A plush cat's belly opens for four LR14 cells, and this door closes the opening, flush with the 2 mm floor. Measured from the axis of an M3 threaded insert that starts 4.6 mm above the door's inner face, the opening runs 9.7 mm one way and 129.3 mm the other, and is 66.6 mm wide; behind its far edge are two pockets, 10.8 mm wide and 3.2 mm deep, at 18 mm each side of the middle line. A ledge round the opening, notched 8.2 mm inward at each pocket, stops the door at its inner face; the cells' bay inside the ledge runs from 6.9 to 117.1 mm from the insert's axis and is 60.9 mm wide. The cells, 50 mm long, lie across the opening 0.4 mm above the door and weigh 268 g together, which the door must hold if the cat is dropped; it may open only with a tool, must leave no small part loose, and 20,000 are needed a year.

Two tabs and one screw hold a door this long without a latch that fingers could open. It is an ABS moulding, 135 × 66 × 2 mm. The tabs are 10 mm wide, reach 3 mm past the door's edge into the pockets and have a lead-in, so the door hooks in and slides home.

At the other end a 3.4 mm hole takes an M3 screw. The outside is sunk 0.6 mm for its head. The inside has a 0.6 mm recess for a pressed-in threaded washer, which keeps a waisted screw in the door. That leaves 0.8 mm of plastic between the two, the door's thinnest place.

Two ribs, 6 mm high, run along the door 52.4 mm apart. They stiffen it under the cells and stop the 50 mm cells from shifting endwise. Four shallow grooves give the thumb a grip for sliding.

CAD program (FreeCAD, mm):

```python
"""Battery door. Its inner face is at z = 0, and the axis of its screw and insert at x = 52, y = 0; it slides toward its tabs, at -x, and one captive screw holds it."""

import math
import FreeCAD as App
import Part
from FreeCAD import Vector

WALL = 2.0
DRAFT = 1.0
DOOR_X = (-77, 58)
DOOR_HALF = 33
DOOR_SCREW_X = 52
DOOR_SCREW_SINK = 0.6
RETAINER = (6, 0.6)
TAB_Y, TAB_WIDTH, TAB_REACH, TAB_ROOT, TAB_THICK, TAB_PLAY = 18, 10, 3, 4, 1.8, 0.2
DOOR_RIB_X, DOOR_RIB_Y, DOOR_RIB_HEIGHT = (-62, 40), (26.2, 27.8), 6  # they stiffen the door, and stop the cells endwise
PRESS = 0.03


def tan(degrees):
    return math.tan(math.radians(degrees))


def bore(d, z0, z1):
    return Part.makeCylinder(d / 2, z1 - z0, Vector(DOOR_SCREW_X, 0, z0))


def drafted(x0, x1, y0, y1, root, tip, draft=DRAFT, radius=0.0):
    """The oblong, extruded from height root to tip; it narrows by the draft."""
    inset = abs(tip - root) * tan(draft)
    base = oblong(x0, x1, y0, y1, root, radius)
    end = oblong(x0 + inset, x1 - inset, y0 + inset, y1 - inset, tip, radius - inset if radius else 0.0)
    return Part.makeLoft([base, end], True, True)


def oblong(x0, x1, y0, y1, z, radius=0.0):
    if not radius:
        return Part.makePolygon([Vector(x0, y0, z), Vector(x1, y0, z), Vector(x1, y1, z), Vector(x0, y1, z), Vector(x0, y0, z)])
    corners = [
        (x1 - radius, y1 - radius, 0),
        (x0 + radius, y1 - radius, 90),
        (x0 + radius, y0 + radius, 180),
        (x1 - radius, y0 + radius, 270),
    ]
    arcs = [Part.makeCircle(radius, Vector(x, y, z), Vector(0, 0, 1), a, a + 90) for x, y, a in corners]
    edges = []
    for arc, following in zip(arcs, arcs[1:] + arcs[:1]):
        start = arc.valueAt(arc.LastParameter)
        end = following.valueAt(following.FirstParameter)
        edges += [arc, Part.makeLine(start, end)]
    return Part.Wire(edges)


door = drafted(*DOOR_X, -DOOR_HALF, DOOR_HALF, 0, -WALL, 2, 4)
added = []
for way in (1, -1):
    added.append(drafted(DOOR_X[0] - TAB_REACH, DOOR_X[0] + TAB_ROOT, way * TAB_Y - TAB_WIDTH / 2, way * TAB_Y + TAB_WIDTH / 2, 0, TAB_THICK, 2))
    added.append(drafted(*DOOR_RIB_X, *sorted(way * y for y in DOOR_RIB_Y), 0, DOOR_RIB_HEIGHT))
door = door.multiFuse(added).removeSplitter()

# play and a lead-in under the tabs
tip = DOOR_X[0] - TAB_REACH
profile = [(DOOR_X[0], 0), (DOOR_X[0], TAB_PLAY), (tip + 1, TAB_PLAY), (tip - 1, TAB_PLAY + 1), (tip - 1, 0), (DOOR_X[0], 0)]
play = Part.Face(Part.makePolygon([Vector(x, -DOOR_HALF, z) for x, z in profile]))
door = door.cut(play.extrude(Vector(0, 2 * DOOR_HALF, 0)))

door = door.cut(bore(3.4, -WALL, 0))
door = door.cut(bore(6.4, -WALL, DOOR_SCREW_SINK - WALL))
door = door.cut(bore(RETAINER[0] - 2 * PRESS, -RETAINER[1], 0))

for k in range(4):  # thumb grip
    door = door.cut(Part.makeBox(1.2, 22, 0.4, Vector(DOOR_X[1] - 16 - 3 * k - 0.6, -11, -WALL)))

result = door.removeSplitter()
Part.show(result)
```
